When a dealer bleeds a steering cylinder, oil and air leave through this valve into a clipped-on hose. Positions are measured along its axis from the centre of the brass tee that holds it.

- Seat: the edge of a 4 mm passage, at 10.8 mm.
- Bore around the valve: 8 mm, from 12 to 22 mm.
- A nut with an 11.5 mm bore and a 9.6 mm hole presses outward-facing metal at 26 mm. It is tightened to 4 Nm and backs off 1.27 mm to open.
- Hose: DN5 quick coupling, needing a 9.5 mm plug with a 7.2 mm groove from 38.2 to 39.7 mm, ending at 45 mm.
- A 6.5 × 1 O-ring must keep oil from passing around the outside, open or shut.
- 70 bar working, 105 bar proof, salt spray.
- Yearly need: 4,000.

The valve and the coupling plug can be one piece, turned from C360 brass bar and nickel plated.

A 90° cone shuts on the edge of the passage. Behind it the stem is 7 mm, leaving a 0.5 mm gap in the 8 mm bore. With the cone lifted, oil runs through that gap into a 2 mm cross hole at 13.8 mm, then out along the middle. The central bore is 3.5 mm, opening to 5 mm in the plug.

The O-ring groove starts at 17 mm, outside the cross hole. Its 6.5 mm floor leaves 0.75 mm for the 1 mm cord, a 25% squeeze. After the valve has opened 1.27 mm, the ring is still inside the bore.

A collar 11.3 mm across and 2 mm thick takes the nut's push at 26 mm. The thinnest wall, at the coupling groove, is 1.1 mm.

CAD program (FreeCAD, mm):

```python
"""Bleed nipple."""

import math
import FreeCAD as App
import Part
from FreeCAD import Vector

POINT = math.tan(math.radians(31))  # slope of a drill point
PASSAGE = 4
VALVE_D, VALVE_AT = 8, 12  # bore of the bleed valve, which ends in its cone seat
BLEED_FROM = 16
BLEED_L = 12
BLEED_WALL = 2
NIPPLE_D, NIPPLE_END, NIPPLE_BORES = 9.5, 45, ((5, 17), (3.5, 31.5))  # DN5 quick coupling
NIPPLE_COLLAR = BLEED_FROM + BLEED_L - BLEED_WALL
VALVE_SEAT = VALVE_AT - POINT * (VALVE_D - PASSAGE) / 2  # the 90 degree cone shuts on the edge of the passage with 4 Nm
NIPPLE_NOSE = [(PASSAGE - 1, VALVE_SEAT - 0.5), (PASSAGE + 3, VALVE_SEAT + 1.5), (7, 15.5), (7.9, 16), (7.9, NIPPLE_COLLAR - 2), (11.3, NIPPLE_COLLAR - 2), (11.3, NIPPLE_COLLAR)]
NIPPLE_PLUG = [(NIPPLE_D, NIPPLE_COLLAR), (NIPPLE_D, 37), (7.2, 38.2), (7.2, 39.7), (NIPPLE_D, 40.9), (NIPPLE_D, 43), (7.8, NIPPLE_END)]
NIPPLE_GROOVE, VENT_D, VENT_AT = (6.5, 17, 1.5), 2, 13.8


def turned(*profile):
    """A body of revolution about z, from (diameter, z) points."""
    points = [Vector(d / 2, 0, z) for d, z in profile]
    face = Part.Face(Part.makePolygon(points + points[:1]))
    return face.revolve(Vector(0, 0, 0), Vector(0, 0, 1), 360)


def ring(outside, inside, start, width):
    return turned((inside, start), (outside, start), (outside, start + width), (inside, start + width))


def drilled(d, depth):
    """What a drill takes out, from z = 0 downward."""
    return turned((0, 0), (d, 0), (d, -depth), (0, -depth - POINT * d / 2))


nipple = turned((0, NIPPLE_NOSE[0][1]), *NIPPLE_NOSE, *NIPPLE_PLUG, (0, NIPPLE_END))
nipple = nipple.cut(ring(VALVE_D, *NIPPLE_GROOVE))
for bore in NIPPLE_BORES:
    nipple = nipple.cut(drilled(*bore).translated(Vector(0, 0, NIPPLE_END)))
nipple = nipple.cut(Part.makeCylinder(VENT_D / 2, 2 * NIPPLE_D, Vector(-NIPPLE_D, 0, VENT_AT), Vector(1, 0, 0)))

result = nipple
Part.show(result)
```
